- Carries a crane rail on a concrete beam and sets its height. The datum is the rail's centre line.
- Rail foot: 92 mm wide, flat, up to 3 kN from a wheel.
- Two M12 screws, 62 mm either side of the centre line, hold the rail's clamps or an end stop. They enter up to 17 mm and pull 20 kN each.
- An end stop takes up to 4.8 kN along the rail, away from it, 150 mm above the pad's top.
- The clamps cover 36 to 86 mm from the centre line, 40 mm along the rail. Each has a side screw in its outer end, 13 mm off its middle toward opposite ends of the rail, which takes a key from outside.
- The concrete is 300 mm wide and uneven by up to 8 mm. Its M12 anchors may sit 5 mm off.
- Height is set before the gap is packed.
- Slag and dust, indoors.
- 3,360 a year.

The pad must level the rail, hold the clamp screws and forgive badly placed anchors. A flat plate does all three, so it is laser-cut from S235, then drilled and tapped in a jig.

It is 20 mm thick, which gives the deepest M12 screw its 17 mm of thread with 3 mm to spare. The anchors sit 102 mm from the centre line, just outside the clamps, and that leads to a length of 250 mm on the 300 mm beam. Their holes are 22 mm, so an M12 anchor has 5 mm of room each way. An M12 washer is only 24 mm across and can't bridge such a hole when the anchor sits off centre. Each anchor therefore needs a steel plate washer under its own, 32 mm across and 8 mm thick, with a slot 13.5 mm wide for the anchor to sit anywhere from the middle to 5 mm off. Turned to suit, it covers the hole and clears the clamp. Two such washers for each pad are asked of the designer of the anchor set. One beside a clamp's side screw would block the key, so the jack screws take those corners. Lay the pad as drawn: turned over, it swaps the corners.

Anchors take two opposite corners. M10 jack screws take the other two. Screws 30 mm long can lift the pad 10 mm and still fill the thread, which covers the 8 mm of unevenness. Once packed, the 250 x 100 mm underside spreads 3 kN to about 0.13 MPa.

An end stop is harder on the anchors. Its 4.8 kN acts 170 mm above the packing and tips the pad about its outer edge with 816 N m. The anchors stand 78 and 22 mm from that edge, so the farther one pulls about 10 kN. The 4.8 kN also pushes the pad along the rail, where the anchors leave it 5 mm of room. Under an end stop, their holes are therefore filled with mortar before the washers go on, so that each anchor takes half, 2.4 kN, in shear. Anchors there must be rated for this pull and shear together, as little as 43 mm from the concrete's edge.

CAD program (CadQuery, mm):

```python
"""Rail pad. Two jack screws level it; it is then packed and anchored."""

import cadquery as cq

PAD = (250, 100)
PAD_T = 20
PAD_ANCHORS, PAD_JACKS = [[(s * 102, s * k * 28) for s in (-1, 1)] for k in (-1, 1)]  # the jacks stand beside the clamps' side screws
PAD_ANCHOR_D = 22  # under slotted plate washers; filled with mortar under an end stop
CLIP_X = 62


def pierce(body, d, *points):
    """Round holes through the pad."""
    return body.cut(cq.Workplane("XY").pushPoints(points).circle(d / 2).extrude(PAD_T))


pad = cq.Workplane("XY").rect(*PAD).extrude(PAD_T).edges("|Z").fillet(5)
pad = pierce(pad, 12, (-CLIP_X, 0), (CLIP_X, 0))
pad = pierce(pad, 10, *PAD_JACKS)
pad = pierce(pad, PAD_ANCHOR_D, *PAD_ANCHORS)

result = pad
```
